- One-way drive between a toy's axle and a wheel that runs free on it. Turning forward, which is anticlockwise seen from the axle's outer end, the axle must carry the wheel along; turning back, it must slip past with little drag.
- Datum: a shoulder on the axle, measured outward.
- Axle end: 1.2 mm across, 2.6 mm long beyond the shoulder. The piece turns with it.
- The wheel has a round recess, open outward, from −0.1 to 1.6 mm. Its wall carries 12 saw teeth, between 4.0 and 4.4 mm radius.
- Torque: up to 6.5 mN m forward, if the motor stalls.
- About 190 rpm, thousands of clicks in a play session.
- Indoors, 200,000 a year; it should cost next to nothing.

A separate pawl and spring would be fiddly inside a recess under 9 mm wide, so I make one piece whose arms are the springs. Nylon takes repeated bending and fills thin sections in the mould.

Two curved arms, opposite each other, end in teeth at 4.36 mm radius. With 12 saw teeth both catch together, and the push on the axle balances. At stall each tip carries about 6.5/(2 x 4.2) = 0.8 N.

Slipping back, a tip must give way by 0.36 mm. The arm is 0.55 mm thick and about 5.8 mm long round its curve, so the strain is near 1.5 x 0.55 x 0.36/5.8² = 0.9 %, which nylon stands many times over.

The arms are 1.4 mm deep, inside the recess. The hub is 3.4 mm across and uses the full 2.6 mm of axle, with a 1.14 mm bore for the press.

The part in build123d (millimetres):

```python
"""Ratchet hub."""

import math
from build123d import *

END_PLAY = 0.1
TYRE_X = 10.4
AXLE_L = 28.0
AXLE_TIGHT = 0.06
HUB_D = 3.4
AXLE_TIP_D = 1.2
WEB_T = 0.9
CLUTCH_R = (4.0, 4.4)
CLUTCH_ARM = (3.2, 0.55, 52)
CLUTCH_W = 1.4
RATCHET_X = TYRE_X + WEB_T + END_PLAY
ABOVE = (Align.CENTER, Align.CENTER, Align.MIN)


def polar(radius, degrees):
    return radius * math.cos(math.radians(degrees)), radius * math.sin(math.radians(degrees))


def bore(d, z0, z1, lead=0.12):
    """A hole along z with a lead-in at each end."""
    with BuildPart() as part:
        with BuildSketch(Plane.XZ):
            Polygon((0, z0), (d / 2 + lead, z0), (d / 2, z0 + lead), (d / 2, z1 - lead), (d / 2 + lead, z1), (0, z1), align=None)
        revolve(axis=Axis.Z)
    return part.part


radius, thick, arc = CLUTCH_ARM
length = AXLE_L / 2 - RATCHET_X
with BuildSketch() as arm:
    with BuildLine():
        outside = CenterArc((0, 0), radius + thick / 2, -arc - 24, 2 * arc)
        inside = CenterArc((0, 0), radius - thick / 2, -arc - 4, 2 * arc)
        Polyline(outside @ 1, polar(CLUTCH_R[1] - 0.1, arc - 6), polar(CLUTCH_R[1] - 0.04, arc - 0.6), polar(radius + thick / 2, arc - 0.6), inside @ 1)
        Polyline(outside @ 0, polar(1.2, -arc - 42), polar(1.2, -arc + 8), inside @ 0)
    make_face()
with BuildPart() as part:
    with BuildSketch():
        with PolarLocations(0, 2):
            add(arm.sketch)
    extrude(amount=CLUTCH_W, dir=(0, 0, 1))
    Cylinder(HUB_D / 2, length, align=ABOVE)
    add(bore(AXLE_TIP_D - AXLE_TIGHT, 0, length, 0.1), mode=Mode.SUBTRACT)

result = part.part
```
